- Sheet for the stator core of a three-phase servo motor: 3 N m rated, 6 N m peak, 3,000 rpm.
- Core length 76 mm, bonded into a 68 mm bore.
- Rotor: eight magnet poles, 40 mm across over its wrap.
- Winding: one coil to a tooth, four coils to a phase, each with 45 turns of 0.56 mm wire. A 1.4 mm needle winds them from the bore and needs a 2 mm lane between neighbouring coils.
- Slots are lined with 0.25 mm paper.
- The winding may reach 130 °C.
- 1,000 motors a year.

Three phases of four coils make twelve teeth. At 3,000 rpm eight poles reverse the iron at 200 Hz, which 0.5 mm electrical steel suits, so 152 sheets make the core. That is 152,000 a year, enough to pay for a progressive die. It cuts whole rings, so the bore needs no joining.

The bore is 41 mm, for an air gap of 0.5 mm. The outside is 67.85 mm and leaves 0.075 mm all round for adhesive.

Each tooth is 5.4 mm wide. Its flux splits to both sides, so the ring behind it needs 2.7 mm; it has 3.5 mm at its thinnest, behind the middle of a slot.

The slot's mouth is 2.4 mm, which passes the needle. One side of a coil has 45 x 0.246 = 11 mm² of copper, and the slot still keeps its lane. Corners of 0.5 mm spare the paper.

The model, in CadQuery:

```python
"""Stator lamination."""

import math
import cadquery as cq

STATOR_D = 67.85
STATOR_BORE = 41
LAMINATION_T = 0.5
TEETH, TOOTH_W, TOOTH_NECK, TOOTH_ROOT, SLOT_MOUTH, SLOT_R = 12, 5.4, 22.3, 29.4, 2.4, 0.5


def polar(radius, angle):
    return radius * math.cos(math.radians(angle)), radius * math.sin(math.radians(angle))


HALF_SLOT = 180 / TEETH
SLOT_SLOPE = math.tan(math.radians(HALF_SLOT))


def both_sides(side, middle):
    """An outline in the slot that follows the tooth on +x, from its (x, y, radius) corners on that tooth's side and its tip in the slot's middle."""
    cos, sin = polar(1, 2 * HALF_SLOT)
    return [*side, (middle, middle * SLOT_SLOPE, 0), *[(x * cos + y * sin, x * sin - y * cos, r) for x, y, r in side[::-1]]]


def beside_middle(x, width):
    """The y at which a gap of that width, along the slot's middle, ends toward the tooth."""
    return x * SLOT_SLOPE - width / 2 / math.cos(math.radians(HALF_SLOT))


def slot_corners():
    """The slot, from its mouth in the bore round and back."""
    flank = TOOTH_W / 2
    mouth = [(x, beside_middle(x, SLOT_MOUTH), 0) for x in (STATOR_BORE / 2 - 2, TOOTH_NECK)]
    return both_sides([*mouth, (TOOTH_NECK, flank, SLOT_R), (TOOTH_ROOT, flank, SLOT_R)], TOOTH_ROOT)


def slot_cutter():
    corners = slot_corners()
    rounded = [cq.Vector(x, y, LAMINATION_T / 2) for x, y, radius in corners if radius]
    return (
        cq.Workplane("XY")
        .polyline([(x, y) for x, y, _ in corners])
        .close()
        .extrude(LAMINATION_T)
        .edges("|Z")
        .filter(lambda e: any((e.Center() - spot).Length < 0.01 for spot in rounded))
        .fillet(SLOT_R)
    )


sheet = cq.Workplane("XY").circle(STATOR_D / 2).circle(STATOR_BORE / 2).extrude(LAMINATION_T)

slot = slot_cutter()
for i in range(TEETH):
    sheet = sheet.cut(slot.rotate((0, 0, 0), (0, 0, 1), i * 360 / TEETH))

result = sheet
```
